A drone's circuit board has to survive daily hosing, so it will be cast into soft resin inside a container, which is the part wanted here. The board is 170 x 60 x 1.6 mm with four 6.5 mm holes on a 157 x 47 mm pattern. Resin must run under it and cover it by at least 3 mm, while the tall connectors stay clear. The container sits on a sheet-metal tray from which four M3 threaded standoffs, 4.2 mm in diameter and 4 mm high, rise on the same pattern. M3 x 16 screws come from above. The material near the board must not feed a fire. Two go into each aircraft, 600 a year.

The part is an open box with posts, drawn straight out of a mould. PC-ABS of grade V0 answers the fire demand.

Walls are 2 mm. The inside is 172 x 62 mm at the rim, 1 mm clear round the board. Four posts rise from the floor; their shoulders hold the board 3 mm above it, and their tips pass through its holes and locate it. The posts reach the 12 mm rim, so the screw holes stay open when resin is poured to 10.5 mm. That puts 3.9 mm over the board.

Below, four feet 9.2 mm across slip over the standoffs and stand on the tray. Their bores are 0.4 mm deeper than the standoffs, so the feet carry the tub. Walls and posts meet the floor in a 1 mm radius, and the posts are bored through, which keeps thick spots small.

The model, in CadQuery:

```python
"""Board tub."""

import cadquery as cq

CLEARANCE = {3: 3.4, 4: 4.5, 5: 5.5, 6: 6.6, 8: 9}
DRAFT = 0.75
SHEET_T = 2
STANDOFF_H = 6
BOARD_SIZE = (170, 60)
BOARD_INSET = 6.5
BOARD_HOLE = 6.5
TUB_WALL = 2
TUB_FILLET = 1
TUB_H = 12
BOARD_Z = 5
TUB_FOOT_D, TUB_FOOT_PLAY = 9.2, 0.4  # the tub stands on the tray on four feet, which slip over the standoffs


def drafted(length, width, start, end, radius):
    """A block for a mould: it narrows from the height start to the height end."""
    plan = cq.Sketch().rect(length, width).vertices().fillet(radius)
    return cq.Workplane("XY", origin=(0, 0, start)).placeSketch(plan).extrude(end - start, taper=DRAFT)


def turned(profile, rounded=None):
    """Revolves corners (radius, z) about Z, with a fillet at the corner rounded."""
    sketch = cq.Sketch().polygon([*profile, profile[0]])
    if rounded:
        sketch = sketch.vertices(cq.NearestToPointSelector((*rounded, 0))).fillet(TUB_FILLET)
    return cq.Workplane("XZ").placeSketch(sketch).revolve(360, (0, 0), (0, 1))


def at_board_screws(body):
    length, width = (size - 2 * BOARD_INSET for size in BOARD_SIZE)
    return cq.Workplane("XY").rarray(length, width, 2, 2).eachpoint(lambda loc: body.val().moved(loc))


STANDOFF_D = 4.2


def tub_hollow():
    length, width = (size + 2 for size in BOARD_SIZE)
    return drafted(length, width, TUB_H, TUB_WALL, 1.5).faces("<Z").edges().fillet(TUB_FILLET)


def tub_posts():
    """The board lies on their shoulders, and the tub's screws pass through them."""
    r, foot = BOARD_HOLE / 2 - 0.2, BOARD_HOLE / 2 + 1.5 + TUB_FILLET
    root = (r + 1.1, TUB_WALL)
    post = turned(
        [(0, TUB_WALL / 2), (foot, TUB_WALL / 2), (foot, TUB_WALL), root, (r + 1, BOARD_Z), (r, BOARD_Z), (r - 0.15, TUB_H), (0, TUB_H)],
        rounded=root,
    )
    return at_board_screws(post)


def tub_feet():
    r, root, sole = TUB_FOOT_D / 2, TUB_FOOT_D / 2 + 0.5 + TUB_FILLET, SHEET_T - STANDOFF_H
    neck = (r + 0.1, 0)
    foot = turned([(0, sole), (r, sole), neck, (root, 0), (root, TUB_WALL / 2), (0, TUB_WALL / 2)], rounded=neck)
    return at_board_screws(foot)


bore, rise = STANDOFF_D / 2 + TUB_FOOT_PLAY, STANDOFF_H - SHEET_T
socket = turned([(0, -rise), (bore + 0.1, -rise), (bore, TUB_FOOT_PLAY), (0, TUB_FOOT_PLAY)])
screw_hole = turned([(0, 0), (CLEARANCE[3] / 2 + 0.2, 0), (CLEARANCE[3] / 2, TUB_H), (0, TUB_H)])

length, width = (size + 2 + 2 * TUB_WALL for size in BOARD_SIZE)
tub = (
    drafted(length, width, TUB_H, 0, 1.5 + TUB_WALL)
    .faces("<Z")
    .edges()
    .fillet(TUB_FILLET + TUB_WALL)
    .cut(tub_hollow())
    .union(tub_posts())
    .union(tub_feet())
    .cut(at_board_screws(socket))
    .cut(at_board_screws(screw_hole))
)

result = tub
```
